A small robot car needs 800 of these a year, each holding one gearmotor to a 4 mm thick plate that runs 7 mm above the floor. Measured from the gearbox face and the plate's underside, the motor's axis is 12.5 mm up; its face is 15.5 mm across, with a 6 mm bush standing 1.5 mm proud and two M2 threads 11 mm apart, one above the other, in a 2 mm wall. The plate ends 0.5 mm inboard of the face over a width of 16 mm, and has M3 holes 3.5 and 18.5 mm inboard, 9.5 mm to either side of the axis. The wheel begins 8.5 mm outboard, and its tyre pushes up with as much as 14 N at 13 mm outboard.

The motor's underside is 12.5 − 7.75 = 4.75 mm above the plate's underside, so only 0.75 mm is free over the plate. A 1 mm foot won't fit on top; it goes underneath, and the plate slides between foot and motor.

An angle laser-cut and folded from 1 mm DC01 steel, then zinc plated, does this with one bend. The inside radius is 0.5 mm, so the bend starts about where the plate ends. The upright is as wide as the gearbox, 15.5 mm, with a round top, a 6.2 mm hole round the bush and two 2.2 mm holes. An M2×3 screw then reaches just through the gearbox's 2 mm wall.

At the bend the wheel gives 14 × 13.5 = 189 N mm on a section of 15.5 × 1²/6 = 2.6 mm³, or 73 MPa, about half the steel's yield. The foot, 21.5 × 25 mm with 2 mm corners, spreads four M3 screws to hold that moment.

The model, in build123d:

```python
"""Motor bracket."""

from build123d import *

SIDES = (1, -1)
M3_HOLE, M2_HOLE = 3.2, 2.2
TYRE_D = 39
AXLE_Z = TYRE_D / 2
PLATE_Z = 7
BEAM_HOLES_X, BEAM_HOLE_Y = (23.5, 31, 38.5), 9.5
MOTOR_X, MOTOR_D = 42, 15.5
MOTOR_SCREW_PITCH = 11
BUSH_D = 6
BRACKET_T, BRACKET_BEND_R, BRACKET_FOOT_L, BRACKET_FOOT_W, BRACKET_CORNER = 1, 0.5, 21.5, 25, 2  # foot under the plate
BRACKET_RISE = AXLE_Z - PLATE_Z
BRACKET_BUSH_HOLE = BUSH_D + 0.2
BRACKET_HOLES = [(x - MOTOR_X, s * BEAM_HOLE_Y) for x in BEAM_HOLES_X[::2] for s in SIDES]


def bracket_foot():
    """The motor bracket's foot, up to where the bend starts."""
    with BuildSketch() as foot:
        with Locations((-BRACKET_BEND_R, 0)):
            Rectangle(BRACKET_FOOT_L - BRACKET_BEND_R, BRACKET_FOOT_W, align=(Align.MAX, Align.CENTER))
        fillet(foot.vertices(), BRACKET_CORNER)
        with Locations(*BRACKET_HOLES):
            Circle(M3_HOLE / 2, mode=Mode.SUBTRACT)
    return foot.sketch


def bracket_upright():
    """The motor bracket's upright: x runs up from where the bend ends."""
    axis = BRACKET_RISE - BRACKET_BEND_R
    with BuildSketch() as upright:
        Rectangle(axis, MOTOR_D, align=(Align.MIN, Align.CENTER))
        with Locations((axis, 0)):
            Circle(MOTOR_D / 2)
            Circle(BRACKET_BUSH_HOLE / 2, mode=Mode.SUBTRACT)
            with GridLocations(MOTOR_SCREW_PITCH, 0, 2, 1):
                Circle(M2_HOLE / 2, mode=Mode.SUBTRACT)
    return upright.sketch


def quarter_bend(radius, thickness, width):
    """A bend from a foot under z = 0 up into a wall beyond x = 0."""
    with BuildPart() as bend:
        with BuildSketch(Plane.XZ):
            with Locations((-radius, radius)):
                Circle(radius + thickness)
                Circle(radius, mode=Mode.SUBTRACT)
                Rectangle(radius + thickness, radius + thickness, align=(Align.MIN, Align.MAX), mode=Mode.INTERSECT)
        extrude(amount=width / 2, both=True)
    return bend.part


foot = bracket_foot()
upright = bracket_upright()
radius = BRACKET_BEND_R
thickness = BRACKET_T
width = MOTOR_D

bend = quarter_bend(radius, thickness, width)
with BuildPart() as bracket:
    extrude(foot, amount=thickness, dir=(0, 0, -1))
    add(bend)
    extrude(Plane((0, 0, radius), x_dir=(0, 0, 1), z_dir=(1, 0, 0)) * upright, amount=thickness, dir=(1, 0, 0))

result = bracket.part
```
